Customers bolt their grippers to this part. It joins the last reducer of a 7 kg robot to the tool.

Datum: the reducer's output face, on its axis, z toward the tool.

- Reducer: output 68 mm across, with eleven M3 threads at 30 degree steps on a 61 mm circle; the top place is free. Grease lies behind it.
- Tool: seats at z = 7, with four M4 threads at 45 degrees and a 4 mm dowel hole at the top, all on a 61 mm circle. A 48 mm nose ends at z = 18, with a 40 mm recess 3 mm deep and a 23 mm passage.
- A tube, 26 mm outside and 23 inside, comes from behind and ends at z = 13. It must turn with the flange and let no grease past.
- A lip seal for 72 mm runs round the outside from z = −1 to 6.

Peak torque 38 N m, pull 206 N, 0 to 45 °C. Tools are changed often. 1,200 a year.

A rubber lip runs on the outside, and tools are screwed on and off all its life. Both ask for steel, so I turn it from C45 bar and blacken it. The M4 tool threads go right through the 7 mm of steel, which gives them nearly two diameters. A tool screw may reach in 6.5 mm at most: at 7 mm it meets the reducer's face and feels tight while the gripper is still loose. The manual must give this limit.

A rim 2 mm deep fits over the reducer's 68 mm output and centres the flange. Eleven M3 screws hold it, with their heads sunk below the tool's face. By friction they carry 11 × 3.4 kN × 0.15 × 30.5 mm = 171 N m, against 38. The free twelfth place takes the reamed dowel hole. The tool threads lie midway between screws, where 3 mm of steel is left beside the sunk heads.

The tube enters a 26 mm bore and stops at a step at z = 13, where the passage narrows to its own 23 mm. An O-ring groove in the bore keeps the grease back along the tube. Grease could still creep between the flange and the reducer and out through the sixteen holes, so flange sealant goes on the reducer's output face, round every hole. An M3 threaded hole through the side of the nose takes a set screw that makes the tube turn with the flange.

The model, in build123d:

```python
"""Tool flange. z = 0 is the wrist centre, 71 mm behind the reducer's output face; z runs toward the tool."""

from math import acos, atan2, cos, hypot, pi, radians, sin, tan
from types import SimpleNamespace as Sizes
from build123d import *

ADD = Mode.ADD
CUT = Mode.SUBTRACT


def ring(pcd, count, first=0.0, centre=(0, 0)):
    """The places of a bolt circle."""
    turns = [radians(first + 360 * k / count) for k in range(count)]
    return [(centre[0] + pcd / 2 * cos(t), centre[1] + pcd / 2 * sin(t)) for t in turns]


def toward(start, angle, length):
    return start[0] + length * cos(radians(angle)), start[1] + length * sin(radians(angle))


def stadium(a, b, d):
    return [(*a, d / 2), (*b, d / 2)]


NOSE = 89
LEAD_IN = 0.5
PITCH = {2.5: 0.45, 3: 0.5, 4: 0.7, 5: 0.8, 6: 1.0}
CLEAR = {2.5: 2.9, 3: 3.4, 4: 4.5, 5: 5.5}
POINT, JIG_POINT = (0.5 / tan(radians(angle / 2)) for angle in (140, 118))  # height of a drill's point by its diameter, on the mill and in the jig
SHAFT_STEP = 3
GEAR_1 = Sizes(size=32, ratio=50, d=142, pcd=132, screw=5, pilot=116, ring=17, sunk=5, grams=2700, out_d=112, out_pcd=100, out_screw=5, out=32, shaft=45, bore=36)
GEAR_2 = Sizes(size=32, ratio=100, d=110, pcd=102, screw=4, pilot=94, ring=10, sunk=4, grams=2400, out_d=86, out_pcd=77, out_screw=4, out=35, shaft=14, bore=0)
GEAR_3 = Sizes(size=20, ratio=100, d=90, pcd=84, screw=3, pilot=77, ring=13, sunk=3, grams=940, out_d=70, out_pcd=62, out_screw=3, out=24, shaft=14, bore=0)
GEAR_4 = Sizes(size=17, ratio=50, d=80, pcd=74, screw=3, pilot=80, ring=16, sunk=0, grams=660, out_d=60, out_pcd=52, out_screw=3, out=27, shaft=25, bore=19)
GEAR_5 = Sizes(size=20, ratio=50, d=70, pcd=64, screw=3, pilot=58, ring=10, sunk=4, grams=620, out_d=44, out_pcd=26, out_screw=4, out=17.5, shaft=8, bore=0)
GEAR_6 = Sizes(size=20, ratio=50, d=90, pcd=84, screw=3, pilot=60, ring=12, sunk=3.2, grams=540, out_d=68, out_pcd=61, out_screw=3, out=16, shaft=34, bore=27)
for gear, levels in ((GEAR_1, (-17, 0, 3, -55.5, 2, None)), (GEAR_2, (-7, 10, 10, 1, 23.5, 11)), (GEAR_3, (-7, 13, 13, -23, 28.5, 16)),
                     (GEAR_4, (-16, 0, 5, -26, 22, 6)), (GEAR_5, (-9, 10, 10, 1, 16.5, 10.5)), (GEAR_6, (-12, 0, 3, -15, 22, None))):
    gear.low, gear.high, gear.cover, gear.shaft_from, gear.shaft_to, gear.shoulder = levels
    gear.journal, gear.cup = gear.shaft + (SHAFT_STEP if gear.shoulder else 0), None
GEAR_2.cup, GEAR_5.cup = Sizes(r=40.5, floor=-14.5), Sizes(r=21, floor=-9.5)  # flat cup types
WRIST_FACE = -55
TUBE_D = 26
TUBE_BORE = 23
TUBE_O_RING_Z = 75
TUBE_SET_Z = 81.5
FLANGE_D, FLANGE_FACE, NOSE_D, NOSE_RECESS = 72, 78, 48, 40
FLANGE_SCREWS = [at for k, at in enumerate(ring(GEAR_6.out_pcd, 12, 90)) if k]  # the top place is the tool's dowel hole
TUBE_TO = 84


def outline(circles, grow=0.0):
    """The face that a string wraps round circles (u, v, r), taken anticlockwise; a negative r is a hollow curve."""
    circles = [(u, v, r + grow) for u, v, r in circles]
    pairs = list(zip(circles, circles[1:] + circles[:1]))
    normals = [atan2(b[1] - a[1], b[0] - a[0]) - acos((a[2] - b[2]) / hypot(b[0] - a[0], b[1] - a[1])) for a, b in pairs]
    on = lambda c, t: (c[0] + c[2] * cos(t), c[1] + c[2] * sin(t))
    edges = []
    for (a, b), t, after in zip(pairs, normals, normals[1:] + normals[:1]):
        turn = (after - t) % (2 * pi) if b[2] > 0 else -((t - after) % (2 * pi))
        edges += [Edge.make_line(on(a, t), on(b, t)), Edge.make_three_point_arc(on(b, t), on(b, t + turn / 2), on(b, t + turn))]
    return Face(Wire(edges))


def polygon(points):
    return Face(Wire.make_polygon(points))


def plane_at(axis, level):
    """The sketch plane square to an axis; its two coordinates are the other axes, in the order x, y, z."""
    return {"X": Plane.YZ.offset(level), "Y": Plane.XZ.offset(-level), "Z": Plane.XY.offset(level)}[axis]


def point(axis, level, at=(0, 0)):
    return plane_at(axis, level).from_local_coords(tuple(at))


def direction(way):
    return {"X": Vector(1, 0, 0), "Y": Vector(0, 1, 0), "Z": Vector(0, 0, 1)}[way[-1]] * (-1 if way[0] == "-" else 1)


def spun(axis, profile, at=(0, 0)):
    """A profile of (radius, level) as a solid of revolution."""
    return Solid.revolve(polygon([point(axis, level, (at[0] + r, at[1])) for r, level in profile]), 360, Axis(point(axis, 0, at), direction(axis)))


def turned(axis, profile, at=(0, 0), mode=ADD):
    """Revolves a profile of (radius, level)."""
    return revolve(polygon([point(axis, level, (at[0] + r, at[1])) for r, level in profile]), Axis(point(axis, 0, at), direction(axis)), mode=mode)


def feature(kind, name, way, top, floor, d, at, **more):
    return Sizes(kind=kind, name=name, way=way, top=top, floor=floor, d=d, at=list(at), **more)


def recess(name, way, top, floor, d, at=((0, 0),), cored=0):
    return feature("recess", name, way, top, floor, d, at, cored=cored)


def drilled(name, way, top, floor, d, at, through=True, tip=POINT):
    return feature("drill", name, way, top, floor, d, at, through=through, tip=tip)


def tapped(name, way, top, floor, d, at, through=False):
    return feature("tap", name, way, top, floor, d, at, through=through, tip=POINT)


def reamed(name, way, top, floor, d, at, through=False):
    return feature("ream", name, way, top, floor, d, at, through=through, tip=POINT)


def pilot_hole(f):
    """Diameter of the drill that goes first, and how far its full diameter goes past the floor."""
    if f.kind == "tap":
        return f.d - PITCH[f.d], 0 if f.through else 3 * PITCH[f.d]
    return (round(f.d - 0.2, 1), 0 if f.through else 1) if f.kind == "ream" else (f.d, 0)


def cutters(f):
    """What a machined feature takes away."""
    axis, down, r = f.way[-1], (1 if f.way[0] == "-" else -1), f.d / 2
    prism = lambda face: [Solid.extrude(plane_at(axis, f.top) * face, direction(axis) * (f.floor - f.top))]
    if f.kind == "face":
        u0, v0, u1, v1 = f.box
        return prism(polygon([(u0, v0), (u1, v0), (u1, v1), (u0, v1)]))
    if f.kind == "slot":
        return prism(outline(stadium(*f.at, f.d)))
    if f.kind == "arc":
        middle, on = (f.start + f.end) / 2, lambda angle, off: toward(f.at[0], angle, f.radius + off)
        arcs = [(on(f.start, r), on(middle, r), on(f.end, r)), (on(f.end, r), toward(on(f.end, 0), f.end + 90, r), on(f.end, -r)),
                (on(f.end, -r), on(middle, -r), on(f.start, -r)), (on(f.start, -r), toward(on(f.start, 0), f.start - 90, r), on(f.start, r))]
        return prism(Face(Wire([Edge.make_three_point_arc(*arc) for arc in arcs])))
    profile = [(0, f.top), (r, f.top), (r, f.floor)]
    if f.kind == "seat" and f.lead_in:
        profile[1:2] = [(r + LEAD_IN, f.top), (r, f.top + down * LEAD_IN)]
    if f.kind in ("tap", "ream", "drill") and not f.through:
        drill, past = pilot_hole(f)
        profile += [(drill / 2, f.floor), (drill / 2, f.floor + down * past)] * (past > 0) + [(0, f.floor + down * (past + f.tip * drill))]
    else:
        profile += [(0, f.floor)]
    return [spun(axis, profile, at) for at in f.at]


def machined(features, frame=Plane.XY):
    """Cuts the features: faces and bores first, then the small holes."""
    for small in (False, True):
        tools = [frame * tool for f in features if (f.kind in ("tap", "ream", "drill")) == small for tool in cutters(f)]
        if tools:
            add(tools, mode=CUT)


C = LEAD_IN


def turning(outside, inside, cuts=()):
    with BuildPart() as piece:
        turned("Z", [*outside, *reversed(inside)])
        machined(cuts)
    return piece.part


J6_OUT = GEAR_6.out - WRIST_FACE  # the reducer's output face, from the wrist centre
FLANGE_HEAD_Z = FLANGE_FACE - 3.3
TUBE_SET_AT = (-90,)  # a set screw under the nose holds the wrist tube


def tool_flange_shape():
    r, nose, out, tube, start = FLANGE_D / 2, NOSE_D / 2, GEAR_6.out_d / 2, TUBE_D / 2, J6_OUT - 2
    outside = [(r - C, start), (r, start + C), (r, FLANGE_FACE - C), (r - C, FLANGE_FACE), (nose, FLANGE_FACE), (nose, NOSE - C), (nose - C, NOSE)]
    groove = [(tube, TUBE_O_RING_Z - 1), (tube + 1.15, TUBE_O_RING_Z - 1), (tube + 1.15, TUBE_O_RING_Z + 1), (tube, TUBE_O_RING_Z + 1)]
    inside = [(out + C, start), (out, start + C), (out, J6_OUT), (tube + C, J6_OUT), (tube, J6_OUT + C), *groove, (tube, TUBE_TO), (TUBE_BORE / 2, TUBE_TO), (TUBE_BORE / 2, NOSE - 4),
              (TUBE_BORE / 2 + 1, NOSE - 3), (NOSE_RECESS / 2, NOSE - 3), (NOSE_RECESS / 2, NOSE - C), (NOSE_RECESS / 2 + C, NOSE)]
    cuts = [recess("screw heads", "+Z", FLANGE_FACE, FLANGE_HEAD_Z, 6, FLANGE_SCREWS), drilled("gear screws", "+Z", FLANGE_HEAD_Z, J6_OUT, CLEAR[3], FLANGE_SCREWS),
            tapped("tool screws", "+Z", FLANGE_FACE, J6_OUT, 4, ring(GEAR_6.out_pcd, 4, 45), through=True),
            reamed("tool dowel", "+Z", FLANGE_FACE, J6_OUT, 4, [(0, GEAR_6.out_pcd / 2)], through=True)]
    return outside, inside, cuts


def set_screw_holes(d, z, reach, angles):
    add([Solid.make_cylinder(d / 2, reach, Plane((0, 0, z), z_dir=toward((0, 0), angle, 1) + (0,))) for angle in angles], mode=CUT)


with BuildPart() as flange:
    add(turning(*tool_flange_shape()))
    set_screw_holes(3, TUBE_SET_Z, NOSE_D / 2 + 1, TUBE_SET_AT)

result = flange.part
```
